This disc is the moving top of a six-legged motion platform and carries a second platform of about 100 kg. Bearings and radii are from its centre. Underneath, three pairs of joint blocks sit at -30, 90 and 210 degrees. Each block takes six M6 x 20 screws through an 8 mm flange, at 313, 331 and 349 mm out and 19 and 85 mm to its side of the pair's line, and two 6 mm dowels at 331 mm out, 33 and 71 mm to the side. Each leg pushes or pulls up to 4,320 N. On top lies a 20 mm disc, held by nine M6 x 35 screws at radius 385, every 30 degrees except at -90, 30 and 150, with two dowels at 15 and 165 degrees. An M4 earth screw enters from below at radius 320, -60 degrees. Air and a cable need the middle 500 mm open, and the outside may reach 900 mm. Indoors; 20 a year.

A flat ring does the job, so it is laser-cut from 20 mm 6061-T6 plate. The rim is then routed; in a jig the dowel holes are drilled and reamed for a press fit, and the threads tapped. At 20 a year no casting tool would pay.

The thickness comes from the threads. The block screws reach 12 mm into the disc, so their threads are 14 mm deep and the tap drill 17, which leaves 3 mm closed above. The screws from the upper disc reach 15 mm into threads that go right through.

The opening is 560 mm: it clears the 500 mm asked for and leaves about 34 mm from its edge to the innermost block screws. It also takes 13 kg out; the ring weighs about 16. The 834 mm outside leaves 32 mm beyond the screw circle. Dowel holes are 10.5 mm deep, so a 16 mm pin stands about 6 mm proud.

The rim has 1 mm chamfers. The disc is painted except at the earth screw and on top, where bare metal gives the upper disc a flat, earthed seat.

CAD program (build123d, mm):

```python
"""Blue deck."""

import math
from collections import namedtuple
from types import SimpleNamespace as Sizes
from build123d import *

CASTOR_H = 87
BASE_T = 15
DECK_T = 20
BLUE_D, BLUE_OPENING = 834, 560
DISC_EDGE = 1  # chamfer on both sides of each rim
DECK_BOLT_R, DECK_BOLT_STEP = 385, 30
DECK_DOWEL_BEARINGS = (15, 165)  # on the bolts' circle, between the two decks
DOWEL_PLAY = 0.02
LOWER_GAP, UPPER_GAP = 518, 390  # between the discs, parked
BASE_TOP = CASTOR_H + BASE_T
BLUE_Z = BASE_TOP + LOWER_GAP
RED_TOP = BLUE_Z + 2 * DECK_T
TABLE_Z = RED_TOP + UPPER_GAP
FOOT_BEARINGS = (-90, 30, 150)  # the heads lie 60 degrees to each side
PANEL_BEARING = -30
SIDE_PLAY = 0.1  # each side of an eye in its fork
BUSH_FLANGE = 1
COVER_GAP = 0.5  # the cover's spigot, not its rim, bears on the bearings
GREASE_AHEAD = 20
LOWER = Sizes(
    name="Lower", floor=BASE_TOP, ceiling=BLUE_Z, foot_r=480, head_r=408, pair=52,
    # joint block and cover
    axis_h=27, reach=37, block_w=50, block_len=66, block_edge=7, block_nose=(48, 14, 1.5), flange_w=82, flange_t=8,
    bolt=6, bolt_len=20, bolt_x=33, bolt_z=(22, 40, 58), cover_t=4, cover_screw=4, cover_screw_len=12, cover_pitch=35,
    # under the block two dowels (diameter, length, in the disc); inside it two 30203 taper roller bearings, back to back
    dowel=(6, 16, 10), dowel_x=19,
    swivel_bearing=(17, 40, 13.25), ring_widths=(12, 11), bearing_edge=1, seat_fillet=0.8, wall=2, lip=3, lip_d=37, spacer_bore=34, spacer_len=26, swivel_nut=(17, 1),
    # the shaft's end behind the bearings; lock nut KM3 (outside, face, height, slot) on a tab washer MB3 (outside, tabs)
    swivel_end=10, km_size=3, km=(28, 24, 5, 4), tab_washer=(32, 11), support_ring=(),
    # eye, pin and forks
    eye_d=26, eye_end=18, eye_w=20, neck_d=22, pin_d=10, bush_d=12, bush_flange_d=18, bush_len=9, pin_head=(14, 2), pin_clip=8,
    fork_w=40, ear_r=14, throat=22, plate_z=30, plate_t=8, clevis_nut=("ISO4035", 8), clevis_throat=34, clevis_edge=6,
    foot_swing=(60, 24), foot_tilt=(26, 27), head_swing=(60, 39), head_tilt=(27, 60),  # free degrees: upright and flat; toward the block and away
    # posts, 60 frame motor and housing
    posts=[(43 * math.cos(math.radians(a)), 43 * math.sin(math.radians(a))) for a in range(0, 360, 60)],
    post_d=8, post_thread=6, stud_len=10, post_key=(3, 3),
    motor_w=60, motor_len=126, motor_pilot=50, motor_pcd=70, motor_shaft=(14, 30), motor_screw=5, motor_screw_len=16,
    motor_flange=8, motor_relief=11, rotor=(30, 46), plug=(20, 22, 16), plug_z=(70, 118),
    housing_z=172, housing_d=98, housing_waist=(26, 36), housing_top_d=86, housing_seam=(38, 1.1, 0.5), barrel_z=237, spigot_len=13,
    # coupling, screw and its two 7201
    chamber_d=42, coupling=(32, 28), coupling_z=187.5, journal_d=10, clamp_screw=(11, 3.5), access=8,
    screw_bearing=(12, 32, 10), bearing_z=224, shoulder=(27.5, 3), ring_thread=36, ring_relief=2,
    screw_d=16, lead=5, nut=12, collar=(), screw_flats=(13, 8), tip=(8, 8), tip_clip=6, ball_nut=(32.5, 30), nose=(26, 1.5, 12),
    # the screw's lock nut (flats, height), its round face, and its set screw (from the face; angle, on the leg's inner side)
    screw_nut=(19, 8), nut_face=(17, 2), nut_screw_z=5.5, key_angle=-60,
    # piston and rod; the controller's stroke ends an overrun short of each buffer
    stroke=180, overrun=3, buffer=(48, 29, 3), piston_d=49, piston_len=58, piston_flats=(46, 12), band=(1.5, 15), band_gap=12, piston_screw=(5, 6, 25),
    rod_d=28, rod_bore=20, rod_thread=26, rod_end_z=522, plug_thread=(22, 1.5, 16), plug_collar=5, plug_flats=24, stud=(16, 1.5), stud_end_z=551,
    # barrel and front cap
    barrel_d=60, bore=50, register=51, cap_z=510, cap_t=10, cap_d=86, gland_d=36, bush_press=0.06, wiper_t=5, cap_lip=2,
    ties=[(36.5 * math.cos(math.radians(a)), 36.5 * math.sin(math.radians(a))) for a in range(30, 390, 60)], tie=6, tie_out=5.5, tie_thread=14,
    # 400 W at 3000 rpm
    watts=400, torque=1.27, brake=1.5, motor_grams=(1250, 350), cable_d=(7.5, 5),
    # motor's and encoder's lead: height in the duct; two points of its arch (out, across, up) and the radius at which it drops; where it turns in the cabinet
    duct_z=(15, 27), loops=([(389, 57, 113), (405, 31, 101), 462], [(410, 52, 78), (421, 35, 80), 452]), turn_rs=(205, 207),
)
UPPER = Sizes(
    name="Upper", floor=RED_TOP, ceiling=TABLE_Z, foot_r=357, head_r=238, pair=28,
    # joint block and cover
    axis_h=18, reach=20, block_w=34, block_len=37, block_edge=3, block_nose=(33, 5, 1.5), flange_w=54, flange_t=5,
    bolt=4, bolt_len=12, bolt_x=22, bolt_z=(11, 31), cover_t=3, cover_screw=3, cover_screw_len=10, cover_pitch=25,
    # under the block two dowels; inside it two sealed 7001 angular contact bearings, back to back
    dowel=(4, 10, 6), dowel_x=13,
    swivel_bearing=(12, 28, 8), ring_widths=(8, 8), bearing_edge=0.3, seat_fillet=0.2, wall=0, lip=2, lip_d=24, spacer_bore=24, spacer_len=12, swivel_nut=(10, 0.75),
    # lock nut KM0 on a tab washer MB0, and under that a DIN 988 ring (outside, thickness) that covers the bearing's face
    swivel_end=7, km_size=0, km=(18, 13.5, 4, 3), tab_washer=(21, 9), support_ring=(16, 1.2),
    # eye, pin and forks
    eye_d=18, eye_end=13, eye_w=12, neck_d=15, pin_d=6, bush_d=8, bush_flange_d=12, bush_len=4, pin_head=(9, 1.5), pin_clip=5,
    fork_w=24, ear_r=8, throat=16, plate_z=22, plate_t=6, clevis_nut=("ISO4032", 6.8), clevis_throat=17, clevis_edge=3,
    foot_swing=(60, 29), foot_tilt=(36, 32), head_swing=(60, 44), head_tilt=(30, 60),
    # posts, 40 frame motor and housing
    posts=[(x, y) for x in (-24, 24) for y in (-11, 11)], post_d=6, post_thread=4, stud_len=8, post_key=(2, 2),
    motor_w=40, motor_len=116, motor_pilot=30, motor_pcd=46, motor_shaft=(8, 25), motor_screw=4, motor_screw_len=12,
    motor_flange=5, motor_relief=8, rotor=(20, 28), plug=(14, 14, 12), plug_z=(56, 96),
    housing_z=152, housing_l=56, housing_w=42, housing_waist=(18, 30), housing_edge=1.5, housing_flutes=(10, 14, 4, 1.5), plate_corner=8, barrel_z=205, spigot_len=7,
    # coupling, screw and its two 708
    chamber_d=24, coupling=(20, 19), coupling_z=166, journal_d=6, clamp_screw=(6.5, 2.5), access=6,
    screw_bearing=(8, 22, 7), bearing_z=192, shoulder=(19.5, 3), ring_thread=24, ring_relief=1.6,
    screw_d=10, lead=4, nut=8, collar=(12, 3), screw_flats=(8, 6), tip=(5, 5), tip_clip=4, ball_nut=(21, 25), nose=(18, 1, 8),
    screw_nut=(14, 6.5), nut_face=(13, 1.5), nut_screw_z=4, key_angle=-90,
    # piston and rod
    stroke=125, overrun=2, buffer=(27, 17, 2), piston_d=27.2, piston_len=44, piston_flats=(24, 8), band=(1.5, 9.7), band_gap=6, piston_screw=(3, 3, 20),
    rod_d=16, rod_bore=11, rod_thread=15, rod_end_z=405, plug_thread=(12, 1, 10), plug_collar=4, plug_flats=14, stud=(8, 1), stud_end_z=426,
    # extruded barrel and front cap
    barrel_w=36, barrel_edge=2.5, barrel_groove=(6, 2.5, 1.2), bore=28, register=29, cap_z=397, cap_t=6, gland_d=22, bush_press=0.05, wiper_t=3.5, cap_lip=1.5,
    ties=[(x, y) for x in (-13, 13) for y in (-13, 13)], tie=4, tie_out=4.5, tie_thread=10,
    # 100 W at 3000 rpm
    watts=100, torque=0.32, brake=0.35, motor_grams=(520, 110), cable_d=(6.5, 4),
    duct_z=(17, 8), loops=([(287, 36, 87), (292, 24, 81), 310], [(307, 25, 54), (315, 15, 46), 321]), turn_rs=(204, 230),
)
SCREW_EFFICIENCY = 0.9
RING_BOND_BEARING = -30
RING_BOND_R = {"Lower": 480, "Upper": 320}
PITCH = {3: 0.5, 4: 0.7, 5: 0.8, 6: 1, 8: 1.25, 10: 1.5}
DOWN = (Align.CENTER, Align.CENTER, Align.MAX)


def polar(bearing, r, t=0.0, z=0.0):
    """The point r out along a bearing and t to its left."""
    return Vector(r, t, z).rotate(Axis.Z, bearing)


def circle_of(r, count, first=0):
    return [tuple(polar(first + 360 * k / count, r))[:2] for k in range(count)]


def relief_w(pitch):
    return {0.7: 1.3, 0.75: 1.5, 1: 2, 1.5: 2.5}[pitch]


def frame(origin, x_dir, z_dir):
    return Plane(origin, x_dir=x_dir, z_dir=z_dir).location


class End:
    """One universal joint: a radial swivel in a block and a cross pin. fork points from its centre into the leg."""

    def __init__(self, centre, axis, up, fork, to_partner):
        self.centre, self.axis, self.up, self.fork = centre, axis, up, fork
        across = axis.cross(fork).normalized()
        self.across = across
        self.pin_way = across if across.dot(to_partner) > 0 else -across
        self.block = frame(centre, up.cross(axis), axis)
        self.swivel = frame(centre, across, axis)
        self.pin = frame(centre, fork.cross(self.pin_way), self.pin_way)


class Leg:
    def __init__(self, s, bearing, side):
        self.bearing, self.side = bearing, side
        top = bearing + 60 * side
        foot = polar(bearing, s.foot_r, side * s.pair, s.floor + s.axis_h)
        head = polar(top, s.head_r, -side * s.pair, s.ceiling - s.axis_h)
        self.length, self.way = (head - foot).length, (head - foot).normalized()
        self.foot = End(foot, polar(bearing, 1), Vector(0, 0, 1), self.way, polar(bearing, 0, -side))
        self.head = End(head, polar(top, -1), Vector(0, 0, -1), -self.way, polar(top, 0, side))
        self.cylinder = frame(foot, self.foot.across, self.way)
        self.rod = frame(foot, self.head.across, self.way)


for s in (LOWER, UPPER):
    s.legs = [Leg(s, bearing, side) for bearing in FOOT_BEARINGS for side in (-1, 1)]
    s.ends = [end for leg in s.legs for end in (leg.foot, leg.head)]
    s.length = s.legs[0].length
    s.gap = s.eye_w + 2 * (BUSH_FLANGE + SIDE_PLAY)
    s.seat_z, s.seat_len = s.reach + s.wall + s.lip, 2 * s.ring_widths[1] + s.spacer_len  # of the swivel's outer rings, from the joint's centre
    s.neck_z = s.seat_z + s.ring_widths[1] - s.swivel_bearing[2]
    s.swivel_nut_z = s.neck_z + 2 * s.swivel_bearing[2] + s.spacer_len
    s.tab_z = s.swivel_nut_z + (s.support_ring[1] if s.support_ring else 0)
    s.cover_z = s.reach + s.block_len + COVER_GAP
    s.cover_spigot = s.cover_z - s.seat_z - s.seat_len
    s.block_screws = [(x, z) for x in (-s.bolt_x, s.bolt_x) for z in s.bolt_z]
    s.block_dowels = [(x, sum(s.bolt_z) / len(s.bolt_z)) for x in (-s.dowel_x, s.dowel_x)]
    s.housing_len = s.barrel_z - s.housing_z
    s.access_x, s.access_z = s.clamp_screw[0], s.coupling_z + s.coupling[1] - s.clamp_screw[1]
    s.key_r, s.key_z = (s.housing_top_d if s is LOWER else s.housing_w) / 2, s.bearing_z - s.nut_screw_z
    s.ring_z = s.bearing_z + 2 * s.screw_bearing[2]
    s.buffer_z = s.barrel_z + s.spigot_len
    s.piston_z = s.buffer_z + s.buffer[2] + s.overrun
    s.nut_z = s.piston_z + 0.5
    s.piston_top = s.piston_z + s.piston_len
    s.rod_z = s.nut_z + s.ball_nut[1] + s.nose[2] + relief_w(s.nose[1])
    s.tip_z = s.rod_z + s.stroke + s.overrun
    s.gland_z = s.piston_top + s.stroke + s.overrun + s.buffer[2]
    s.grease_z = s.piston_top + GREASE_AHEAD
    s.barrel_skin = s.barrel_d / 2 if s is LOWER else s.barrel_w / 2
    s.cap_top = s.cap_z + s.cap_t
    s.wiper_z = s.cap_top - s.cap_lip - s.wiper_t
    s.clevis_z = s.rod_end_z + s.plug_collar + s.clevis_nut[1]
    s.post_z = s.plate_z + s.plate_t
    s.tie_z = s.barrel_z - 2 * s.tie
    s.motor_holes = circle_of(s.motor_pcd / 2, 4, 45)
    s.thrust = round(s.torque * 2000 * math.pi * SCREW_EFFICIENCY / s.lead, -1)
    s.cabinet = Pos(0, 0, s.floor) * Rot(0, 0, PANEL_BEARING)


def under_blocks(s, ends, points):
    return [tuple((end.block * Pos(x, 0, s.reach + z)).position)[:2] for end in ends for x, z in points]


def block_holes(s, ends):
    """Where the screws of these joint blocks meet their disc."""
    return under_blocks(s, ends, s.block_screws)


def block_dowels(s, ends):
    return under_blocks(s, ends, s.block_dowels)


DECK_BOLTS = [tuple(polar(a, DECK_BOLT_R))[:2] for a in range(-150, 210, DECK_BOLT_STEP) if a not in FOOT_BEARINGS]
DECK_DOWELS = [tuple(polar(a, DECK_BOLT_R))[:2] for a in DECK_DOWEL_BEARINGS]


def ring_bond(s):
    return tuple(polar(PANEL_BEARING + RING_BOND_BEARING, RING_BOND_R[s.name]))[:2]


def hole(d, depth):
    """Down from each of the builder's locations."""
    Cylinder(d / 2, depth, align=DOWN, mode=Mode.SUBTRACT)


def drilled_depth(d, depth):
    return depth + 3 * PITCH[d]


def tapped(d, depth):
    """A blind thread, with the tap drill three pitches deeper."""
    hole(d, depth)
    hole(d - PITCH[d], drilled_depth(d, depth))


REAM_STOCK, REAM_RUN_OUT = 0.2, 1


def reamed(d, depth):
    """A blind hole, with the drill a little deeper than the reamer."""
    hole(d, depth)
    hole(round(d) - REAM_STOCK, depth + REAM_RUN_OUT)


def dowel_sizes(dowel):
    """Depth of the hole that a dowel is pressed into; width and depth of the hole that slips over it."""
    d, length, inside = dowel
    return inside + 0.5, d + DOWEL_PLAY, length - inside + 1


def dowel_holes(dowel, places):
    with Locations(*places):
        reamed(dowel[0], dowel_sizes(dowel)[0])


def on_top(points, z):
    return [Pos(x, y, z) for x, y in points]


def from_below(points, z=0):
    return [Pos(x, y, z) * Rot(180, 0, 0) for x, y in points]


Step = namedtuple("Step", "d to edge", defaults=(0.3,))  # a turned diameter (or a taper's two) up to the height "to"


def is_groove(steps, k, sign):
    """A narrow recess between two steps. sign: 1 outside, -1 in a bore."""
    if not 0 < k < len(steps) - 1 or any(isinstance(step.d, tuple) for step in steps[k - 1:k + 2]):
        return False
    return all(sign * (steps[j].d - steps[k].d) > 0 for j in (k - 1, k + 1))


def contour(steps, start, sign):
    """The points (r, z) of a turned outline, with a chamfer on each proud corner but those of grooves."""
    ends = [step.d if isinstance(step.d, tuple) else (step.d, step.d) for step in steps]
    points, z = [], start
    for k, step in enumerate(steps):
        for j, height, way, d in ((k - 1, z, 1, ends[k][0]), (k + 1, step.to, -1, ends[k][1])):
            inner = 0 <= j < len(steps)
            rise = sign * (d - ends[j][way > 0]) / 2 if inner else math.inf
            edge = min(step.edge, rise) if rise > 0 and not (inner and is_groove(steps, j, sign)) else 0
            corner = [(d / 2 - sign * edge, height), (d / 2, height + way * edge)] if edge else [(d / 2, height)]
            points += corner[::way]
        z = step.to
    return [p for k, p in enumerate(points) if k == 0 or math.dist(p, points[k - 1]) > 1e-6]


Turned = namedtuple("Turned", "outside inside start", defaults=((), 0))


def half_section(shape):
    """The sketch that is revolved about Z."""
    outer = contour(shape.outside, shape.start, 1)
    inner = contour(shape.inside, shape.start, -1) if shape.inside else [(0, shape.start), (0, outer[-1][1])]
    with BuildSketch(Plane.XZ) as section:
        Polygon(*outer, *inner[::-1], align=None)
    return section.sketch


BLIND = {6: 14, 4: 10}  # thread depth in a deck


def disc(d, t, opening=0):
    """Adds a plate with a chamfered rim to the part that is being built."""
    revolve(half_section(Turned([Step(d, t, DISC_EDGE)], [Step(opening, t, 0)] if opening else ())), Axis.Z)


def up(z):
    return Pos(0, 0, z)


with BuildPart() as ring:
    disc(BLUE_D, DECK_T, BLUE_OPENING)
    with Locations(*from_below(block_holes(LOWER, LOWER.ends[1::2]))):
        tapped(LOWER.bolt, BLIND[LOWER.bolt])
    with Locations(*from_below(DECK_BOLTS)):
        hole(6, DECK_T)
    with Locations(*from_below([ring_bond(UPPER)])):
        tapped(4, BLIND[4])
    dowel_holes(LOWER.dowel, from_below(block_dowels(LOWER, LOWER.ends[1::2])) + on_top(DECK_DOWELS, DECK_T))

result = ring.part
```
